We want one sheet that builds both halves of a stepper rotor. Each half is a pack 8 mm long of 16 sheets, 15 of them this part, so 30 go into a motor and 6 million into a year.

The motor has two phases and makes 200 steps a turn. Its stator bore is 26 mm with a radial gap of 0.05 mm, and its teeth are about 0.67 mm wide with 0.9 mm gaps. A magnet ring, 24 mm across, lies between the packs and should not show in the tooth gaps.

The shaft's seat is 7 mm, knurled to about 7.1, with one flat 3 mm from the axis along its whole length. Beyond the seat a 6.9 mm guide leads each pack on, and there the flat slopes off by 0.2 mm, so that a pack meets the flat before the knurl. The packs go on from opposite ends, face to face, and must then stand half a tooth apart. They pass 0.33 N m to the shaft. Sheets have to hold together before pressing.

Two hundred steps with two phases need 50 teeth, 7.2 degrees apart. The outside is 25.9 mm, which leaves the 0.05 mm gap. Tooth gaps are 1 mm wide at the rim with slanted flanks and round roots. They are about 0.86 mm deep, so the roots stay just outside the 24 mm magnet.

The flat in the bore makes one sheet do for both packs. It stands 1.8 degrees, a quarter pitch, from the nearest tooth. Turn one pack over, and its teeth land 3.6 degrees from the other's, which is the half tooth asked for. The flat is 2.95 mm from the axis, 0.05 tight on the shaft's, so it squares the pack before the knurl bites in the 6.95 mm bore.

I stamp it from 0.5 mm M400-50A in a progressive die. Five half-sheared dimples, 1.5 mm across on a 9.5 mm radius, lock sheet to sheet. The model shows the outside as finished: stamped and pressed sheets don't run true enough for a 0.05 mm gap. So the die cuts the outside at 26.1 mm, and both packs are ground to 25.9 mm h6 on the shaft, true to its journals.

The model, in CadQuery:

```python
"""Rotor lamination."""

from math import cos, radians, sin, sqrt, tan
import cadquery as cq

SHEET_T = 0.5
BORE_D, AIR_GAP = 26, 0.05  # the least gap: the bore is H6 and the rotor h6
ROTOR_TEETH, ROTOR_GAP_W, ROTOR_FLANK, ROTOR_ROOT_R = 50, 1, 15, 0.35
ROTOR_D = BORE_D - 2 * AIR_GAP
QUARTER_TOOTH = 90 / ROTOR_TEETH  # from the bore's flat to a tooth: two packs face to face stand half a tooth apart
DIMPLE_D, DIMPLE_H, DIMPLE_GRIP = 1.5, 0.25, 0.02
ROTOR_DIMPLE_R, ROTOR_DIMPLES = 9.5, 5
SEAT_D, SEAT_GRIP = 7, 0.05  # under the packs; its knurl raises crests to about 7.1
SEAT_FLAT = 3
FLAT_GRIP = 0.05  # the sheets' flat stands so much nearer the axis: it squares each pack before the knurl bites


def polar(r, angle):
    return r * cos(radians(angle)), r * sin(radians(angle))


ROTOR_DIMPLE_SPOTS = [polar(ROTOR_DIMPLE_R, k * 360 / ROTOR_DIMPLES) for k in range(ROTOR_DIMPLES)]


def rotor_outline(outside_d):
    """Fifty teeth with slanted flanks and round roots."""
    slope = tan(radians(ROTOR_FLANK))
    depth = ROTOR_GAP_W / 2 / slope
    gap = (
        cq.Workplane("XY")
        .polyline([(-depth, 0), (1, -(depth + 1) * slope), (1, (depth + 1) * slope)])
        .close()
        .extrude(SHEET_T)
        .edges("|Z and <X")
        .fillet(ROTOR_ROOT_R)
        .val()
    )
    gaps = (
        cq.Workplane("XY")
        .polarArray(ROTOR_D / 2, 90 - QUARTER_TOOTH, 360, ROTOR_TEETH)
        .eachpoint(lambda loc: gap.moved(loc), combine=False)
    )
    return cq.Workplane("XY").circle(outside_d / 2).extrude(SHEET_T).cut(gaps.combine())


def rotor_bore():
    """Round, with a flat on +y."""
    r = (SEAT_D - SEAT_GRIP) / 2
    y = SEAT_FLAT - FLAT_GRIP
    x = sqrt(r**2 - y**2)
    return (
        cq.Workplane("XY")
        .moveTo(-x, y)
        .lineTo(x, y)
        .threePointArc((0, -r), (-x, y))
        .close()
        .extrude(SHEET_T)
    )


sheet = rotor_outline(ROTOR_D).cut(rotor_bore())
dimples = ROTOR_DIMPLE_SPOTS

hollows = cq.Workplane("XY").pushPoints(dimples).circle(DIMPLE_D / 2).extrude(DIMPLE_H)
bumps = (
    cq.Workplane("XY", origin=(0, 0, SHEET_T))
    .pushPoints(dimples)
    .circle((DIMPLE_D + DIMPLE_GRIP) / 2)
    .extrude(DIMPLE_H)
)

result = sheet.cut(hollows).union(bumps)
```
